A firefighting drone's jet barrel must come off for transport. This fitting stays on the barrel's rear end and screws on the feed pipe's spigot.

Spigot, measured from its shoulder: M30 × 1.5 male thread up to 13 mm, then a plain nose 26.9 mm across that ends at 26 mm. An O-ring of 24 × 1.5 mm sits on the nose in a groove with a root of 24.6 mm, centred at 22.9 mm.

Barrel: aluminium tube, 30 mm outside and 27 mm inside.

It carries foam at up to 25 bar, and the jet pushes the barrel back with 400 N. Crews tighten it with a pin spanner to DIN 1810 B. The O-ring must survive being screwed in again and again. 40 a year.

An O-ring that is dragged over a thread gets cut. So the seat beyond the thread is only 27 mm across, less than the thread's 28.5 mm core, and a short taper leads the ring into it. There the ring has (27 - 24.6) / 2 = 1.2 mm of room, which squeezes it by 20%. The seat ends 1 mm beyond the spigot's nose, so the shoulders meet first.

The barrel is bonded in a socket 30.2 mm across and 28 mm deep. At 25 bar, pressure pulls with 2.5 × π/4 × 30² = 1.8 kN, or 0.7 MPa on the glue.

The outside is 36 mm, which leaves 3 mm round the thread. The two spanner holes are 3 mm deep and sit 31.5 mm from the threaded end, where the bore narrows to 24 mm and the wall is 6 mm.

All of it is round, so it is turned from 6061 bar and anodised.

The part in CadQuery (millimetres):

```python
"""Lance coupler."""

import cadquery as cq

LEAD_IN = 0.5
GLUE_GAP = 0.1  # a side, wherever a drawn tube is bonded with epoxy
SPANNER_HOLE = (4.2, 3)  # for a pin spanner to DIN 1810 B
LEG_D = 30
LANCE_D = LEG_D
BORE_D = 24
FITTING_D = 36
GLUE_L = 28
UNION_D = 30
UNION_PITCH = 1.5
UNION_THREAD = 16
UNION_FLOOR = 27
UNION_CORE = UNION_D - UNION_PITCH
UNION_SEAT = 27
UNION_LEAD = (18.5, 19.8)
COUPLER_L = 64
GLUE_R = LANCE_D / 2 + GLUE_GAP
SPANNER_Z = 31.5
UNION_INSIDE = [
    (UNION_D / 2, 0),
    (UNION_D / 2, UNION_THREAD),
    (UNION_CORE / 2, UNION_THREAD),
    (UNION_CORE / 2, UNION_LEAD[0]),
    (UNION_SEAT / 2, UNION_LEAD[1]),
    (UNION_SEAT / 2, UNION_FLOOR),
]
COUPLER_OUTSIDE = [
    (FITTING_D / 2, 0),
    (FITTING_D / 2, COUPLER_L - 1),
    (FITTING_D / 2 - 1, COUPLER_L),
]
COUPLER_INSIDE = UNION_INSIDE + [
    (BORE_D / 2, UNION_FLOOR),
    (BORE_D / 2, COUPLER_L - GLUE_L),
    (GLUE_R, COUPLER_L - GLUE_L),
    (GLUE_R, COUPLER_L - LEAD_IN),
    (GLUE_R + LEAD_IN, COUPLER_L),
]


def spanner_hole(d):
    """A blind hole in the +X side of a turned piece's outside."""
    hole_d, depth = SPANNER_HOLE
    return (
        cq.Workplane("YZ", origin=(d / 2, 0, SPANNER_Z))
        .circle(hole_d / 2)
        .extrude(-depth)
    )


coupler = (
    cq.Workplane("XZ")
    .polyline(COUPLER_OUTSIDE + COUPLER_INSIDE[::-1])
    .close()
    .revolve(360, (0, 0, 0), (0, 1, 0))
)
hole = spanner_hole(FITTING_D)

result = coupler.cut(hole).cut(hole.mirror("YZ"))
```
